The pilot of a spraying drone looks through a small camera on one landing leg. This part holds that camera on soft dampers and shields it from spray and knocks.

- Dampers: four silicone balls on a 42 mm square. Each has a 6 mm neck for a 2.5 mm wall, and a head that stands 1.5 mm proud behind it. The heads are pulled through with fine pliers.
- Camera: body 43 × 38 mm with corners rounded to 4 mm, 24 mm deep before its front tapers to the lens. M3 threads in the middle of both short sides, 10.5 mm from its back.
- One screw and one wing screw hold the camera.
- A 5 mm lead leaves at the middle of a long side, level with the screws.
- The view must stay free.
- 250 a year, outdoors.

Behind the camera there must be room for the damper heads and for the pliers that pull them through. So the part has two levels: a 54 mm square plate for the dampers and an open-fronted box for the camera. A block of 20 × 24 mm joins them and leaves a gap of 4.5 mm.

That gap is an undercut, which would need slides in a mould. At 250 a year powder printing in PA12 is the simpler way, and the nylon is tough enough for knocks.

The plate is 2.5 mm thick, to match the dampers' necks. The box leaves 0.25 mm round the camera and has walls of 2.25 mm. It reaches 23.5 mm forward from the camera's back, just short of the taper, so it shields the body and leaves the view free. A gap of 0.1 mm would be too little: powder printing strays by about 0.3 mm on such a size, so an opening of 43.2 × 38.2 mm may come out smaller than the camera. The opening is therefore 43.5 × 38.5 mm, and if it comes out 0.3 mm small, 0.1 mm a side is still left.

Two 3.2 mm holes take the screws. The lead leaves through a slot 7 mm wide, open to the box's front edge. A hole closed all round would keep the camera out: it goes in from the front with its lead standing out of its side, and the gap beside it has no room for 5 mm.

CAD program (CadQuery, mm):

```python
"""Camera hood. z = 0 on the plate's face that lies on the dampers; the camera's back is at z = 9.5, and it looks along +z."""

import cadquery as cq

DAMPER_PITCH = 42


def oblong(w, l, h, radius, z=0):
    return (
        cq.Workplane("XY", origin=(0, 0, z))
        .rect(w, l)
        .extrude(h)
        .edges("|Z")
        .fillet(radius)
    )


dampers = (
    cq.Workplane("XY")
    .rarray(DAMPER_PITCH, DAMPER_PITCH, 2, 2)
    .circle(6 / 2)
    .extrude(2.5)
)

# the lead's slot, open to the front
slot = (
    cq.Workplane("XZ", origin=(0, -15, 26.5))
    .rect(7, 20)
    .extrude(8)
    .edges("|Y")
    .fillet(3)
)

rod = cq.Workplane("YZ", origin=(-25, 0, 20)).circle(3.2 / 2).extrude(50)

hood = (
    oblong(54, 54, 2.5, 6)
    .union(cq.Workplane("XY", origin=(0, 0, 2)).rect(20, 24).extrude(7))
    .union(oblong(48, 43, 26, 6, z=7))
    .cut(oblong(43.5, 38.5, 26, 4, z=9.5))
    .cut(slot)
    .cut(dampers)
    .cut(rod)
)

result = hood
```
